Inside a robot's elbow, the arm's cables are plugged to the wrist's. A plate must hold the sockets. Positions are (across, up) from the forearm's roll axis, on the ledges' rear face.
- Ledges: M5 threads at (±52, 6).
- Five M12 sockets, each with a flat 5.25 mm from its centre, and one round M12 air union. Lock rings are 16 mm across and turned by hand.
- The wrist loom passes forward along the axis. A clip holds it there, 30 mm behind the ledges; the clip's seat is 10.3 mm below the axis and its M5 screw 14.5 mm aside. The loom twists ±180° ahead of it.
- Two M5 earth screws.
- Room: 67 mm radius, but the way in from the rear narrows to 60. A motor in its holder comes out above 37, its plugs, 14 mm wide, hang to 28 in the middle, and 7 mm and 5 mm leads pass along the bottom.
- 300 a year.

The loom needs the middle and the motor needs the top, so the plate becomes a horseshoe. Its radii are 30 and 59 mm, so it passes the 60 mm way in, and it is open upward. I cut it by laser from 3 mm S235, bend it once and zinc it, which keeps the earth contacts bare metal.

The six connectors sit on a 46 mm radius, 48° apart. That is 37 mm between centres and 21 mm between lock rings, enough for fingertips. The socket holes are D-shaped, so a socket can't turn when its ring is tightened. The air union's hole is round.

The top ends at 35, which is 2 mm under the holder's way out; the motor's plugs pass through the opening. The bottom is cut straight at −54, which leaves 13 mm for the two leads. A 27 mm wide tab bends rearward below the axis and carries the clip, so the loom's twist stops there and never reaches the plugs. The earth screws have threads in the plate at (±39, −35).

The model, in build123d:

```python
"""Coupling plate. A horseshoe round J4, the forearm's roll axis, inside the elbow's rear cover. J4's motor comes out over it, and two motor leads pass under it. x is across, y is up, and z runs rearward from the ledges."""

import math
from build123d import *

CLEAR = {3: 3.4, 4: 4.5, 5: 5.5, 6: 6.6, 8: 9, 10: 11, 12: 13.5}
TURRET_CLIP = dict(bore=25, width=12, strap=0.8, liner=1.5, screw=5, reach=20, run=9, arc=303)
WRIST_CLIP = TURRET_CLIP | dict(bore=16, reach=14.5, run=7, arc=294)
PANEL_T, PANEL_R, PANEL_Z, PANEL_SCREW_AT, PANEL_EARTH_AT = 3, (30, 59), (-54, 35), (52, 6), (39, -35)  # the plate where the looms are plugged together
PANEL_BEND, PANEL_TAB_L, PANEL_CLIP_Z = 3, 38, 30  # its tab carries the wrist loom's rear clip
COUPLING_R = 46
COUPLING_STEP = 48
COUPLING_M = 12
COUPLING_FLAT = 5.25
COUPLING_PLAY = 0.15
STAY_Y = (-6, 21)
AIR_M = 12
DOWN = (Align.CENTER, Align.CENTER, Align.MAX)


def far(x=0, y=0, z=0):
    """A plane that looks toward +y; its own x and y are x and -z."""
    return Plane((x, y, z), x_dir=(1, 0, 0), z_dir=(0, 1, 0))


def rear(x=0, y=0, z=0):
    """A plane that looks toward +x; its own x and y are y and z."""
    return Plane((x, y, z), x_dir=(0, 1, 0), z_dir=(1, 0, 0))


def top(x=0, y=0, z=0):
    return Plane((x, y, z), x_dir=(1, 0, 0), z_dir=(0, 0, 1))


def polar(radius, angle):
    return radius * math.cos(math.radians(angle)), radius * math.sin(math.radians(angle))


def corners(width, height, x=0, y=0):
    return [(x + i * width / 2, y + j * height / 2) for i, j in ((-1, -1), (1, -1), (1, 1), (-1, 1))]


def pair(x, y):
    return [(-x, y), (x, y)]


def clip_centre(clip):
    """From the seat to the middle of the loom."""
    return clip["strap"] + clip["liner"] + clip["bore"] / 2


def spots(plane, points):
    return Locations(*[plane.location * Pos(*point) for point in points])


def drilled(plane, points, diameter, depth):
    with spots(plane, points):
        Cylinder(diameter / 2, depth, align=DOWN, mode=Mode.SUBTRACT)


def outline(points, rounds=()):
    """A flat polygon; rounds are (corner, radius)."""
    with BuildSketch(mode=Mode.PRIVATE) as shape:
        with BuildLine():
            Polyline(*points, close=True)
        make_face()
        for corner, radius in rounds:
            fillet(shape.vertices().sort_by_distance((*points[corner], 0))[0], radius)
    return shape.sketch


def sector(radii, angles):
    """Part of a ring; the angles count from +y toward +x."""
    (a, b), middle = [90 - angle for angle in angles], 90 - sum(angles) / 2
    with BuildSketch(mode=Mode.PRIVATE) as shape:
        with BuildLine():
            for r in radii:
                ThreePointArc(polar(r, a), polar(r, middle), polar(r, b))
            for end in (a, b):
                Line(polar(radii[0], end), polar(radii[1], end))
        make_face()
    return shape.sketch


PANEL_HOLES = pair(*PANEL_SCREW_AT)
COUPLING_KINDS = ("Wrist power", "Wrist power", "Air", "Tool lead", "Encoder", "Encoder")
COUPLING_ANGLES = [(k - (len(COUPLING_KINDS) - 1) / 2) * COUPLING_STEP - 90 for k in range(len(COUPLING_KINDS))]
COUPLING_AT = [polar(COUPLING_R, angle) for angle in COUPLING_ANGLES]
PANEL_EARTHS = pair(*PANEL_EARTH_AT)
PANEL_TAB_Y = -clip_centre(WRIST_CLIP)  # the clip holds the loom on J4's axis
PANEL_BEND_Y = PANEL_TAB_Y - PANEL_T - PANEL_BEND


def coupling_face():
    """The plate's flat part, as far as its tab's bend. Each socket has a D hole, except the air's, which is round."""
    (inner, outer), (low, high), (left, right) = PANEL_R, PANEL_Z, STAY_Y
    with BuildSketch(mode=Mode.PRIVATE) as d_hole:
        Circle(COUPLING_M / 2 + COUPLING_PLAY)
        split(bisect_by=rear(COUPLING_FLAT + COUPLING_PLAY), keep=Keep.BOTTOM)
    with BuildSketch(mode=Mode.PRIVATE) as shape:
        Circle(outer)
        add(outline(corners(3 * outer, high - low, 0, (low + high) / 2)), mode=Mode.INTERSECT)
        Circle(inner, mode=Mode.SUBTRACT)
        Rectangle(2 * inner, high, align=(Align.CENTER, Align.MIN), mode=Mode.SUBTRACT)
        fillet(shape.vertices().group_by(Axis.Y)[-1], 4)
        add(outline([(left, -inner), (right, -inner), (right, PANEL_BEND_Y), (left, PANEL_BEND_Y)]))
        for point, kind in zip(COUPLING_AT, COUPLING_KINDS):
            with Locations(point):
                if kind == "Air":
                    Circle(AIR_M / 2 + COUPLING_PLAY, mode=Mode.SUBTRACT)
                else:
                    add(d_hole.sketch, mode=Mode.SUBTRACT)
        with Locations(*PANEL_HOLES):
            Circle(CLEAR[5] / 2, mode=Mode.SUBTRACT)
    return shape.sketch


(left, right), heel = STAY_Y, PANEL_T + PANEL_BEND
with BuildPart() as part:
    extrude(coupling_face(), PANEL_T, dir=(0, 0, 1))
    with BuildSketch(rear(left, PANEL_BEND_Y, heel)):
        add(sector((PANEL_BEND, heel), (90, 180)))
        with Locations((PANEL_BEND, 0)):
            Rectangle(PANEL_T, PANEL_TAB_L - heel, align=Align.MIN)
    extrude(amount=right - left, dir=(1, 0, 0))
    drilled(far(WRIST_CLIP["reach"], PANEL_TAB_Y, PANEL_CLIP_Z), [(0, 0)], CLEAR[5], PANEL_T)
    drilled(top(z=PANEL_T), PANEL_EARTHS, 5, PANEL_T)

result = part.part
```
